A small round circuit board has to be carried on the end of a steel battery can, 18.0 mm across. Heights are from the adhesive ring it stands on, which is flat out to 16.5 mm.

The board is 16.2 across and 0.8 thick, with its underside at 1.5. A taped conductor beneath it reaches 7.4 from the axis. A contact on the board ends flush at 2.55, where a flat washer lies on top. The contact is pressed with 20 N.

Two nickel strips, 3 wide and 0.1 thick, leave under the board at 55° and 125°. They turn down outside the can with their inner face at radius 9.05 and a 0.25 inside bend. Thin film is shrunk over the outside. If the cell vents, hot gas needs at least 10 mm² sideways, away from the strips, and the part must not feed a flame. We make 5 million a year.

Flame-retardant PA6, injection moulded, meets the heat and the volume. It is a ring with a 15 mm bore, just clear of the conductor at radius 7.4. A ledge at 1.5 carries the board's edge on about 25 mm², so 20 N gives 0.8 MPa. The 16.5 pocket leaves 0.15 round the board, and its 0.75 wall ends at 2.55 for the washer.

The foot is 16.5 across to stay on the flat, and widens to 18.0 at a height of 1.1. The top outer edge is rounded for the film.

Two notches, 3.6 wide, let the strips out. They start 0.4 below the board, so the strips' bends clear the ring. Opposite them, two ports 6.5 wide and 1.1 high open 14 mm² for gas, which melts the film over them.

Notch floors and port roofs share one level, 1.1, so the mould parts there without slides. The gate sits on a flat 0.1 deep, which keeps its scar off the film.

The part in CadQuery (millimetres):

```python
"""Board holder."""

import cadquery as cq

LENGTH, CAN_R = 65, 9  # cell 18650: 18.0 to 18.6 over the sleeve, 65 over the poles
STEEL = 0.25
PLAY = 0.15  # a side, round the board in its pocket
SLEEVE_EDGE = 0.7
BUTTON_H = 1.5
BOARD_D, BOARD_T, PARTS_ROOM = 16.2, 0.8, 1.5
HOLDER_BORE, HOLDER_FOOT_D, NOTCH_W, NOTCH_DEPTH, GATE_FLAT = 15, 16.5, 3.6, 0.4, 8.9
PORT_W, PORT_ANGLES = 6.5, (225, 315)  # gas ports in the holder's foot, 14 mm2
STRIP_ANGLE = 55
MINUS_ANGLE = 125
Z_WASHER = LENGTH - BUTTON_H
Z_BUTTON = Z_WASHER - STEEL
Z_BOARD = Z_BUTTON - BOARD_T
Z_HOLDER = Z_BOARD - PARTS_ROOM

pocket, top = BOARD_D / 2 + PLAY, Z_WASHER - Z_HOLDER
holder = (
    cq.Workplane("XZ")
    .moveTo(HOLDER_BORE / 2, 0)
    .lineTo(HOLDER_FOOT_D / 2, 0)
    .lineTo(CAN_R, PARTS_ROOM - NOTCH_DEPTH)
    .lineTo(CAN_R, top - SLEEVE_EDGE / 2)
    .tangentArcPoint((CAN_R - SLEEVE_EDGE / 2, top), relative=False)
    .lineTo(pocket, top)
    .lineTo(pocket, PARTS_ROOM)
    .lineTo(HOLDER_BORE / 2, PARTS_ROOM)
    .close()
    .revolve(360, (0, 0, 0), (0, 1, 0))
)

notch = (  # ways out for the two negative strips
    cq.Workplane("XY", origin=(0, 0, PARTS_ROOM - NOTCH_DEPTH))
    .box(2 * CAN_R, NOTCH_W, top, centered=(False, True, False))
)
for angle in (STRIP_ANGLE, MINUS_ANGLE):
    holder = holder.cut(notch.rotate((0, 0, 0), (0, 0, 1), angle))

port = (  # hot vent gas melts the film over these ports
    cq.Workplane("XY")
    .box(2 * CAN_R, PORT_W, PARTS_ROOM - NOTCH_DEPTH, centered=(False, True, False))
)
for angle in PORT_ANGLES:
    holder = holder.cut(port.rotate((0, 0, 0), (0, 0, 1), angle))

gate = (  # keeps the gate's scar off the sleeve
    cq.Workplane("YZ", origin=(GATE_FLAT, 0, 0))
    .rect(2 * CAN_R, 2 * CAN_R)
    .extrude(CAN_R)
)
holder = holder.cut(gate)

result = holder
```
